This is the rotating top of an outrunner motor on a spraying drone. It joins the magnet ring, the shaft and the propeller. Heights count from the top of the magnet ring.

- Magnet ring: 101 mm inside, 104 mm outside, to be centred and glued. The magnets inside it and the stator end at -3 mm.
- Shaft: 12 mm, and 12.04 mm from +2.5 mm up, where it is pressed in, with a 16 mm head that sits on top of this part.
- Upper bearing: its inner ring, 17.1 mm across, ends at +1 mm and must be clamped. The outer ring and its fixed tower, 36 mm across, end at the same height and must not be touched.
- Windings reach +0.5 mm, out to a radius of 45 mm.
- Propeller hub: a flat face at +16 mm, 34 mm across, with four M3 screws on a 25 mm circle. The blades' two M5 pivot screws, 35 mm from the axis, reach down to +7 mm.
- It passes 8 N m and 211 N of thrust at 3,950 rpm, and the motor needs cooling air.
- It is hosed down daily. 3,000 a year.

Runout matters most here, so the cap is turned from 6061-T6, from both sides. A spigot of 100.96 mm, 2.5 mm deep, centres the magnet ring, and the 12 mm bore grips the shaft.

Underneath, a boss of 16.6 mm bears on the bearing's inner ring only. The next step, 32 mm across, stays 1 mm above the fixed tower. The roof's underside is at +4 mm, 3.5 mm clear of the windings.

Thrust goes from the hub face straight into the shaft, so the roof carries only torque and the magnet ring. It can be thin: about 1.8 mm near the rim, growing to 3 mm near the hub. Its top passes only about 0.5 mm under the pivot screws, so it must not grow upward there. The hub itself is solid enough for M3 threads 10.9 mm deep. Torque loads each screw with 8 / 0.0125 / 4 = 160 N.

Twelve slots, 2 mm high, are milled through the rim to let air out. The cap is clear-anodised.

The model, in build123d:

```python
"""Motor cap. The top of the magnet ring is at z = 79."""

import math
from build123d import *

PITCH = {3: 0.5, 4: 0.7, 5: 0.8, 6: 1.0, 10: 1.0}  # M10 x 1 is a fine thread
BELL_D = 104
BEARING = (12, 28, 8, 17.1)  # 6001: bore, outside, width, inner ring
BEARING_Z = (52, 72)
STATOR_D = 96
BAND_Z = (58, 79)
IRON_D = 101
CAP_RIM, CAP_CROWN, CAP_UNDER, CAP_SPIGOT, HUB_Z = 84.8, 86, 83, 2.5, 95
VENTS, VENT_Z, VENT_H, VENT_CUTTER, VENT_R = 12, 80.2, 2, 32, 62.5
HUB_D = 34
HUB_CIRCLE = 25
BASE = (Align.CENTER, Align.CENTER, Align.MIN)


def sin(a):
    return math.sin(math.radians(a))


def cos(a):
    return math.cos(math.radians(a))


def tan(a):
    return math.tan(math.radians(a))


def turned(x, y, a):
    return x * cos(a) - y * sin(a), x * sin(a) + y * cos(a)


def aim(at, way):
    """The place at a point whose z points along a way."""
    return Plane(origin=at, z_dir=way).location


def outline(corners, r=0):
    """A face through corners (x, y) or (x, y, radius), anticlockwise."""
    corners = [(c[0], c[1], c[2] if len(c) > 2 else r) for c in corners]
    if sum(a[0] * b[1] - a[1] * b[0] for a, b in zip(corners, corners[1:] + corners[:1])) < 0:
        corners.reverse()
    stops, edges = [], []
    for k, (x, y, radius) in enumerate(corners):
        here = Vector(x, y)
        back, on = ((Vector(*corners[i % len(corners)][:2]) - here).normalized() for i in (k - 1, k + 1))
        half = back.get_angle(on) / 2
        if radius:
            reach = radius / tan(half)
            stops.append((here + back * reach, here + (back + on).normalized() * (radius / sin(half) - radius), here + on * reach))
        else:
            stops.append((here, None, here))
    for (a, middle, b), (c, _, _) in zip(stops, stops[1:] + stops[:1]):
        if middle is not None:
            edges.append(Edge.make_three_point_arc(a, middle, b))
        if (c - b).length > 1e-6:
            edges.append(Edge.make_line(b, c))
    return Face(Wire(edges))


def spun(profile):
    """A profile of (radius, z) revolved about z."""
    return Solid.revolve(Plane.XZ * outline(profile), 360, Axis.Z)


def hole(at, way, d, depth, tap=0, ream=False, sink=0):
    """A drilled hole; with tap, the length of its thread; with sink, the chamfer at its mouth."""
    return dict(at=tuple(at), way=tuple(Vector(way).normalized()), d=d, depth=depth, tap=tap, ream=ream, sink=sink)


def drilled(holes):
    """The room that holes take: threads at their major diameter, with the tap drill's hole and point beyond."""
    rooms = []
    for h in holes:
        r = (h["d"] - PITCH[h["d"]] * bool(h["tap"] and h["tap"] < h["depth"])) / 2 if h["tap"] else h["d"] / 2
        mouth = [(r + h["sink"], 0), (r, h["sink"])] if h["sink"] else [(r, 0)]
        thread = [(h["d"] / 2, 0), (h["d"] / 2, h["tap"]), (r, h["tap"])] if r < h["d"] / 2 else mouth
        rooms.append(spun([(0, 0), *thread, (r, h["depth"]), (0, h["depth"] + r / tan(59))]).moved(aim(h["at"], h["way"])))
    return rooms


TOWER_TOP = BEARING_Z[1] + BEARING[2]
HUB_SCREWS = [turned(HUB_CIRCLE / 2, 0, a) for a in (45, 135, 225, 315)]  # the propeller face: four M3 on a 25 mm circle
CAP_HOLES = [hole((x, y, HUB_Z), (0, 0, -1), 3, 12.3, tap=10.9) for x, y in HUB_SCREWS]
CAP_Z, CAP_BOSS = BAND_Z[1] - CAP_SPIGOT, (16.6, 32)  # the boss bears on the inner ring only

rim, spigot, bore = BELL_D / 2, IRON_D / 2 - 0.02, BEARING[0] / 2
boss, pad = (d / 2 for d in CAP_BOSS)
with BuildPart() as cap:
    add(spun([(bore, TOWER_TOP), (boss, TOWER_TOP), (boss, TOWER_TOP + 1), (pad, TOWER_TOP + 1), (pad, CAP_UNDER), (STATOR_D / 2, CAP_UNDER), (STATOR_D / 2, CAP_Z), (spigot - 0.4, CAP_Z),
              (spigot, CAP_Z + 0.4), (spigot, BAND_Z[1]), (rim, BAND_Z[1]), (rim, CAP_RIM - 1.5), (rim - 1.5, CAP_RIM), (HUB_D / 2 + 5, CAP_CROWN), (HUB_D / 2, CAP_CROWN + 3),
              (HUB_D / 2, HUB_Z), (bore + 0.5, HUB_Z), (bore, HUB_Z - 0.5)]))
    with Locations((0, 0, VENT_Z)), PolarLocations(VENT_R, VENTS):
        Cylinder(VENT_CUTTER / 2, VENT_H, align=BASE, mode=Mode.SUBTRACT)
    add(drilled(CAP_HOLES), mode=Mode.SUBTRACT)

result = cap.part
```
